A folding floor easel has a flat A-shaped frame. This part is the leg at either side of it; 20,000 are needed a year. Heights are measured up the frame from the floor, widths from its centre line.

- Two level rails, 18 mm thick, end at the leg's inner edge, at heights of 305 and 1,085 mm. Their shoulders lie 212 and 102.4 mm out at those heights and slant by 8 degrees, the legs closing toward the top.
- Each rail ends in a tenon 27 mm high, 8.8 mm thick and 14 mm long, in line with the rail. A hole for a 4 mm wood screw enters it square to the shoulder, 35 mm deep behind it.
- Front faces are flush; the leg backs a canvas up to at least 1,100 mm.
- Load: 60 N down the leg, and a 40 N backward push at its top.
- The carton takes 1,400 mm. Dry rooms, low cost.

The load is small, so the joints set the section. I take planed pine, 18 mm thick to lie flush with the rails and 30 mm wide. A 9 mm mortise then leaves 4.5 mm cheeks, and its 15 mm depth stops about half way through the width. The mortises are 27.2 mm long, cut with a hollow chisel in line with the rails, so the tenons slide straight in while the leg leans.

From the outer edge, a countersunk 4.5 mm hole meets each joint square to the leg. A 60 mm screw spends 30 mm in the leg and has 30 mm left to bite in the rail.

At 1,260 mm the leg fits the carton and reaches about 1,250 mm up the frame. The foot is cut at 8 degrees to stand level. Front and back are alike, so the same leg turned over serves the other side. The tip's corners are rounded to 10 mm, the foot's to 5 mm, and the long edges are eased to 3 mm.

The model, in CadQuery:

```python
"""Front leg, lying along x from the middle of its foot; y points to its outer edge. Heights up the frame run at 8 degrees to x."""

from math import cos, radians, sin, tan
import cadquery as cq

SPLAY = 8
W, T = 30, 18  # section of the leg; the rails are as thick
RAIL_H = 27
EDGE_R = 3
LEG_L = 1260
TIP_R, FOOT_R = 10, 5
LOWER_AT, UPPER_AT = 305, 1085  # centre lines of the rails
FIT = 0.2  # play of the tenons
TENON_T, TENON_L = 8.8, 14  # tenons are as high as their rail
MORTISE_W, MORTISE_DEEP = TENON_T + FIT, TENON_L + 1  # square, cut by a hollow chisel
AUGER_POINT = 0.3 * MORTISE_W  # its marks in the mortise's floor
FRAME_SCREW_HEAD = 8
FRAME_HOLE = 4.5
SCREWS_AT = [(at + W / 2 * sin(radians(SPLAY))) / cos(radians(SPLAY)) for at in (LOWER_AT, UPPER_AT)]  # along a leg
MORTISES = [
    cq.Plane(
        origin=(x, -W / 2, 0),
        xDir=(cos(radians(SPLAY)), sin(radians(SPLAY)), 0),
        normal=(sin(radians(SPLAY)), -cos(radians(SPLAY)), 0),
    )
    for x in SCREWS_AT
]  # in line with the rails


def plunges(tenon_w):
    """Where the hollow chisel goes down, along a mortise."""
    return [(k * (tenon_w + FIT - MORTISE_W) / 2, 0) for k in (-1, 0, 1)]


def mortise(tenon_w):
    """The room for a tenon, along x and sunk from z = 0."""
    room = cq.Workplane("XY").box(tenon_w + FIT, MORTISE_W, 2 * MORTISE_DEEP)
    for x, y in plunges(tenon_w):
        point = cq.Solid.makeCone(
            0, TENON_T / 2, AUGER_POINT, pnt=cq.Vector(x, y, -MORTISE_DEEP - AUGER_POINT)
        )
        room = room.union(cq.Workplane(obj=point))
    return room


mitre = W / 2 * tan(radians(SPLAY))
leg = (
    cq.Workplane("XY", origin=(0, 0, -T / 2))
    .polyline([(mitre, -W / 2), (LEG_L, -W / 2), (LEG_L, W / 2), (-mitre, W / 2)])
    .close()
    .extrude(T)
)
leg = leg.faces(">X").edges("|Z").fillet(TIP_R)
leg = leg.faces("<X").edges("|Z").fillet(FOOT_R)
leg = leg.faces("|Z").edges().fillet(EDGE_R)

for plane in MORTISES:
    leg = leg.cut(cq.Workplane(obj=mortise(RAIL_H).val().moved(cq.Location(plane))))

leg = (
    leg.copyWorkplane(cq.Workplane("ZX", origin=(0, W / 2, 0)))
    .pushPoints([(0, x) for x in SCREWS_AT])
    .cskHole(FRAME_HOLE, FRAME_SCREW_HEAD, 90)
)

result = leg
```
